- Runs through the middle of a hollow robot joint. It guides the cables and carries the slow output's angle to a sensor at the rear.
- Datum: a flat face in the output flange. In front of it lies a Ø25 bore, 12 mm long, in which the tube is fixed.
- Round the tube turns the motor shaft, bore Ø28, at up to 3030 rev/min, ending at 138.5 mm.
- A magnetic encoder ring, bore Ø25, sits at 139 to 144.5 mm, held by a set screw.
- A ball bearing, bore Ø25, sits at 145 to 149 mm. It must not locate the tube lengthwise.
- A cable plug of 9 × 17 mm has to pass through.
- Load: bearing friction and cable twist only.
- 1600 a year.

The plug measures √(9² + 17²) = 19.2 mm across corners, and the shaft leaves Ø28. Between these I choose a 22 mm bore and a 26 mm outside, which keeps 1 mm clear of the spinning shaft.

That is drawn tube with a 2 mm wall, so only the ends need turning. Annealed type 304 stainless is practically non-magnetic and doesn't disturb the encoder ring.

The front 12 mm is turned to Ø24.94, which leaves 0.06 mm on the diameter for adhesive. The shoulder behind it stops on the flange's face and sets the depth.

The rear 11 mm is Ø24.99 and carries the encoder ring and the bearing. It slides in the bearing, so heat can lengthen the tube without loading anything. Both ends have a small chamfer. The whole tube is 162 mm long.

The model, in FreeCAD:

```python
"""Large cable tube, along z toward the rear. The brief's datum, the face in the output flange, lies at z = -2."""

import FreeCAD as App
import Part
from FreeCAD import Vector

BOND = 0.06  # on the diameter of a bonded seat
REGISTER = 0.01  # on the diameter of an H6/h5 fit, which centres the wave generator or lets a bearing ring slide
GEAR_FACE = 5  # where the circular spline meets the output flange
SEAL_WIDTH, SEAL_LIP = 4, 1.5
BEARING_WIDTH = 7
TUBE_WALL = 1.5  # of the cable tube, at its seats
PLATE = 6
BRACKET = 5  # thickness

spline_width = 14
flex_flange = 4
roller_width = 22
flange_floor = -14
tube_d = 25
stack = 25
winding = 7
brake_height = 24

spline_end = GEAR_FACE + spline_width
roller_end = spline_end + 1 + roller_width
gear_seat = roller_end + flex_flange
front_bearing = gear_seat + SEAL_LIP + SEAL_WIDTH + 0.5
web_top = front_bearing + BEARING_WIDTH
stator_seat = web_top + 1.5 + winding
plate_seat = stator_seat + stack + winding + 2.5
plate_top = plate_seat + PLATE
hub_end = plate_top + brake_height + 0.5
shaft_end = hub_end + 4
bracket = plate_top + brake_height + 11


def section(*corners):
    """Half a section for a revolve about z. A corner is (radius, z); a third value chamfers it."""
    points = []
    for before, corner, after in zip([corners[-1], *corners], corners, [*corners[1:], corners[0]]):
        here = Vector(corner[0], 0, corner[1])
        if len(corner) > 2:
            for other in (before, after):
                way = (Vector(other[0], 0, other[1]) - here).normalize()
                points.append(here + way * corner[2])
        else:
            points.append(here)
    return Part.Face(Part.makePolygon(points + [points[0]]))


def cable_tube_section():
    """The rear end slides in its bearing, so that the crossed rollers alone locate the output."""
    r, bore, shoulder, end = tube_d / 2, tube_d / 2 - TUBE_WALL, shaft_end + 0.5, bracket + BRACKET
    return section((bore, flange_floor, 0.4), (r - BOND / 2, flange_floor, 0.4), (r - BOND / 2, -SEAL_WIDTH / 2), (r + 0.5, -SEAL_WIDTH / 2),
                   (r + 0.5, shoulder), (r - REGISTER / 2, shoulder), (r - REGISTER / 2, end, 0.4), (bore, end, 0.4))


def make_cable_tube():
    return cable_tube_section().revolve(Vector(0, 0, 0), Vector(0, 0, 1), 360)


result = make_cable_tube()
Part.show(result)
```
